The upright passage by which people leave the rescue chamber of a 600 m submersible. One is needed a year.

Heights and distances run from the centre of the chamber's forward dome.
- The dome is 750 mm in outside radius and 15.88 thick. Its upright opening is 508.2 across, on an axis 380 ahead of the centre. The trunk is welded in, and must make up for the stiffness that the opening takes away.
- A hatch seat with a bore of 470 is welded on top, its underside at 1428. The way should match that bore within 1 mm.
- A small window seat enters from aft at a height of 1195, with a spigot 120 across.
- Sea pressure outside is 6.03 MPa, and 8.4 at proof. Inside is cabin air.

The opening and the seat's bore almost name a stock size: 20 inch pipe, 508 outside with a 19.05 wall, leaves 469.9 inside. Those sizes are nominal: a stock pipe may be 1 % off in diameter and 10 % in wall, which moves the bore by several millimetres. So the pipe is measured before it is bought. Its bore must be 469 to 471, and the dome's opening is cut to its outside. Hoop stress is 6.03 × 254 / 19.05 = 80 MPa, and 112 at proof, well under the 345 at which S355 yields. Pressure from outside can also buckle a tube, but a round one of this section, however long, would buckle only at 210,000 / (4 × 0.91) × (19.05 / 244.5)³ = 27 MPa, three times the proof pressure. A wall 10 % thin, 17.1, brings that down to 20 MPa, and raises the hoop stress at proof to 8.4 × 252 / 17.1 = 124 MPa. If the bore also varies from 469 to 471 round the pipe, bending adds 6 × 8.4 × 244 × 0.5 / 17.1² / (1 − 8.4 / 20) = 36 MPa. That makes 160, still under half the yield of S355. That steel also welds to the dome.

The trunk is 978 long on its axis. It doesn't stop at the dome but stands into it as a collar, which stiffens the edge of the opening. One saw cut at 24 degrees follows the fall of the dome roughly. It leaves the collar 160 deep on the aft side and 33 on the forward side. The top is cut square for the hatch seat.

The only milled feature is a hole of 120.2 in the aft wall, 0.2 over the window seat's spigot for welding.

The part in build123d (millimetres):

```python
"""Tower trunk. x runs forward, and z = 0 is where the slanting foot crosses the trunk's axis, 450 above the dome's centre.
TOP_SEAT_Z, PORT_Z and TOWER_FOOT are heights over a level 1520 below that centre."""

import math
from build123d import *

GAP = 0.2
TRUNK_D, PIPE_T = 508, 19.05
TOP_SEAT_Z = 2985
TOWER_FOOT = 1970
TOWER_MITRE = 24
SEAT_T = 37
PORT_Z = 2715
PORT_HOLE = 120
X, Y, Z = Vector(1, 0, 0), Vector(0, 1, 0), Vector(0, 0, 1)
DOWN = (Align.CENTER, Align.CENTER, Align.MAX)
CUT, COMMON = Mode.SUBTRACT, Mode.INTERSECT


def facing(point, normal, across=None):
    normal = Vector(normal).normalized()
    return Plane(point, x_dir=across or (X if abs(normal.X) < 1e-6 else normal.cross(Z) if abs(normal.Z) < 0.99 else Y), z_dir=normal).location


def outline(*points, plane=Plane.XZ):
    with BuildSketch(plane) as sketch:
        Polygon(*points, align=None)
    return sketch.sketch


def holes(spots, diameter, depth, lead=0):
    """Holes that go down from each spot, begun a lead above it."""
    if spots:
        with Locations(*[spot * Pos(0, 0, lead) for spot in spots]):
            Cylinder(diameter / 2, depth + lead, align=DOWN, mode=CUT)


def ring_section(bore, diameter, low, high, edge=0):
    inner, outer = bore / 2, diameter / 2
    if not edge:
        return outline((inner, low), (outer, low), (outer, high), (inner, high))
    return outline((inner, low), (outer - edge, low), (outer, low + edge), (outer, high - edge), (outer - edge, high), (inner, high))


def pipe(diameter, thickness, length, low_mitre=0, high_mitre=0):
    reach = diameter / 2 + 1
    low, high = (reach * math.tan(math.radians(mitre)) for mitre in (low_mitre, high_mitre))
    with BuildPart() as part:
        revolve(ring_section(diameter - 2 * thickness, diameter, -reach, length + reach), Axis.Z)
        extrude(outline((-reach, -low), (reach, low), (reach, length + high), (-reach, length - high)), reach, both=True, mode=COMMON)
    return part.part


with BuildPart() as part:
    add(pipe(TRUNK_D, PIPE_T, TOP_SEAT_Z - SEAT_T - TOWER_FOOT, low_mitre=-TOWER_MITRE))
    holes([facing((-TRUNK_D / 2, 0, PORT_Z - TOWER_FOOT), -X)], PORT_HOLE + GAP, 2 * PIPE_T, 1)

result = part.part
```
